A gas purifier trap needs a pressure bottle that holds 750 cc of sorbent granules, 1 to 2 mm in size, with 14 cc of compressed glass wool at each end. The filling goes in through the end ports once the bottle is finished, and each port then takes a coaxial brass fitting with a 1/4-18 NPT thread, engaged 8.6 mm from the bottle's end face. Wall clips hold the outside, which must be round and between 50.8 and 63.5 mm across, with at least 270 mm of straight length for clips and label; the bottle may be 460 mm long and weigh 0.9 kg. It carries dry gas at 17.2 bar, must not burst below four times that, and must keep air out for years; 4,000 are needed a year.

Air must stay out, so I use one piece of 6063-T6 tube with both ends spun hot into necks. There is no seam or cap joint. The tube is 60.3 mm across, inside the clip range with room for a label, and 404 mm long with 294 mm straight.

At four times the rating the 3 mm barrel sees 6.88 × 57.3 / 6 = 66 MPa, against a yield of about 170 MPa once solution treated and aged after spinning.

The outer shoulder radius is 40 mm and the inner 33 mm, and the wall grows through the shoulder to 5 mm at the 21 mm neck. That leaves 3.6 mm around the thread just inside the chamfered mouth. Rounded shoulders and a 10 mm root let the metal flow without a sharp fold.

The neck bore is 11.1 mm, the thread's tap drill, and passes 2 mm granules. The taper thread runs 13 mm deep, 4.4 mm beyond the fitting's tip, so the fitting stops by wedging.

The part in build123d (millimetres):

```python
"""Body, along z with its middle on z = 0: the end faces lie at z = 202 and -202."""

from math import acos, degrees
from build123d import *

BODY_D = 60.3
BODY_L = 404
BARREL_L = 294
SHOULDER_R = 40
ROOT_R = 10
NECK_D = 21
NECK_CHAMFER = 0.5
WALL = 3
INNER_SHOULDER_R = 33
INNER_ROOT_R = 15
NPT_D = 13.62  # major diameter at the gauge plane
NPT_HAND_L = 5.8  # from the tip to the gauge plane
NPT_TAPER = 1 / 16
NPT_ENGAGED = 8.6  # two turns past hand tight
NECK_BORE = 11.1  # the standard's tap drill
PORT_L = 13  # full thread
PORT_MOUTH_D = 14.3
FITTING_AT = BODY_L / 2 - NPT_ENGAGED
NPT_TIP_D = NPT_D - NPT_HAND_L * NPT_TAPER
UP = (Align.CENTER, Align.CENTER, Align.MIN)
DOWN = (Align.CENTER, Align.CENTER, Align.MAX)


def bottle(radius, shoulder, root, neck_d):
    """The spun shape: barrel, shoulders, neck roots and necks."""
    sweep_angle = degrees(acos(1 - (radius - neck_d / 2) / (shoulder + root)))
    end = BODY_L / 2
    with BuildPart() as shape:
        with BuildSketch(Plane.XZ):
            with BuildLine():
                barrel = Polyline((0, end), (0, 0), (radius, 0), (radius, BARREL_L / 2))
                dome = JernArc(barrel @ 1, barrel % 1, shoulder, sweep_angle)
                blend = JernArc(dome @ 1, dome % 1, root, -sweep_angle)
                Polyline(blend @ 1, (neck_d / 2, end), (0, end))
            make_face()
            mirror(about=Plane.XZ)
        revolve(axis=Axis.Z)
    return shape.part


def room():
    """The inside of the body."""
    return bottle(BODY_D / 2 - WALL, INNER_SHOULDER_R, INNER_ROOT_R, NECK_BORE)


def pipe_taper(start, end, over=0):
    """The 1/4-18 NPT thread's cone, or one that lies so much over it, with the fitting's tip on z = 0."""
    with BuildPart() as shape:
        with Locations((0, 0, start)):
            Cone(*[(NPT_TIP_D + z * NPT_TAPER) / 2 + over for z in (start, end)], end - start, align=UP)
    return shape.part


with BuildPart() as body:
    add(bottle(BODY_D / 2, SHOULDER_R, ROOT_R, NECK_D))
    rims = body.edges().filter_by(GeomType.CIRCLE).group_by(Axis.Z)
    chamfer(rims[0] + rims[-1], NECK_CHAMFER)
    add(room(), mode=Mode.SUBTRACT)
    for end in (Rot(0, 0, 0), Rot(180, 0, 0)):
        with Locations(end * Pos(0, 0, FITTING_AT)):  # tapped to the gauge, drawn as the fitting wedges it
            add(pipe_taper(NPT_ENGAGED - PORT_L, NPT_ENGAGED), mode=Mode.SUBTRACT)
        with Locations(end * Pos(0, 0, BODY_L / 2)):
            Cone(0, PORT_MOUTH_D / 2, PORT_MOUTH_D / 2, align=DOWN, mode=Mode.SUBTRACT)

result = body.part
```
